We need 120 mounts a year, each joining a lift motor to the open underside of a round plastic pod on a drone. The pod's rim is 51 mm across; inside it, two flat pads face each other 44.3 mm apart, with holes for M2.5 screws from outside, 4.5 mm above the rim. The motor hangs below with four M3 threads, 4 mm deep, on a 25 mm circle; a 6.4 mm shaft clip stands 1 mm proud of its base, and its leads and cooling air pass about 17 mm from the axis. The mount carries 18 N of upward thrust and 0.43 N m of torque, next to a warm motor.

Thrust presses the mount against the pod's rim, so the screws only have to hold it there and take the torque. I mill it from 6061 plate, which conducts the motor's heat and takes threads.

The base is a disc 51 mm across and 3 mm thick, flush with the pod. Two lugs, 5 × 8 mm and 8 mm high, stand between the pads with 0.15 mm to spare on each side. Each has an M2.5 cross thread. The torque loads them with 0.43 / 0.039 = 11 N each.

A pocket 33 mm across and 1 mm deep leaves 2 mm under the motor screws. An M3 × 6 then fills all 4 mm of the motor's thread. The 10 mm centre bore clears the shaft clip. Two slots of 22 × 11 mm, 17 mm from the axis, pass leads and air and still leave a rim of over 2 mm.

The part in build123d (millimetres):

```python
"""Motor disc. The bright ring under the pod. The motor is screwed to it from inside."""

from build123d import *

DISC_D, DISC_T = 51, 3
DISC_BORE, DISC_WINDOW, DISC_POCKET = 10, (17, 11, 22), (33, 1)  # window: radius, width, length
LUG_X, LUG_SIZE, LUG_HOLE_Z = 22, (5, 8, 8), 4.5
MOTOR_CIRCLE = 25
M3_CLEAR = 3.4


def rod(d, a, b):
    return Solid.make_cylinder(d / 2, (Vector(b) - Vector(a)).length, Plane(a, z_dir=Vector(b) - Vector(a)))


with BuildPart() as part:
    with BuildSketch():
        Circle(DISC_D / 2)
    extrude(amount=-DISC_T)
    with BuildSketch():
        with GridLocations(2 * LUG_X - LUG_SIZE[0], 0, 2, 1):
            RectangleRounded(*LUG_SIZE[:2], 1)
    extrude(amount=LUG_SIZE[2])
    Hole(DISC_BORE / 2)
    Cylinder(DISC_POCKET[0] / 2, 2 * DISC_POCKET[1], mode=Mode.SUBTRACT)
    with BuildSketch():
        with GridLocations(0, 2 * DISC_WINDOW[0], 1, 2):
            SlotOverall(DISC_WINDOW[2], DISC_WINDOW[1])
    extrude(amount=-DISC_T, mode=Mode.SUBTRACT)
    with PolarLocations(MOTOR_CIRCLE / 2, 4, 45):
        Hole(M3_CLEAR / 2)
    add(rod(2.5, (-30, 0, LUG_HOLE_Z), (30, 0, LUG_HOLE_Z)), mode=Mode.SUBTRACT)  # M2.5

result = part.part
```
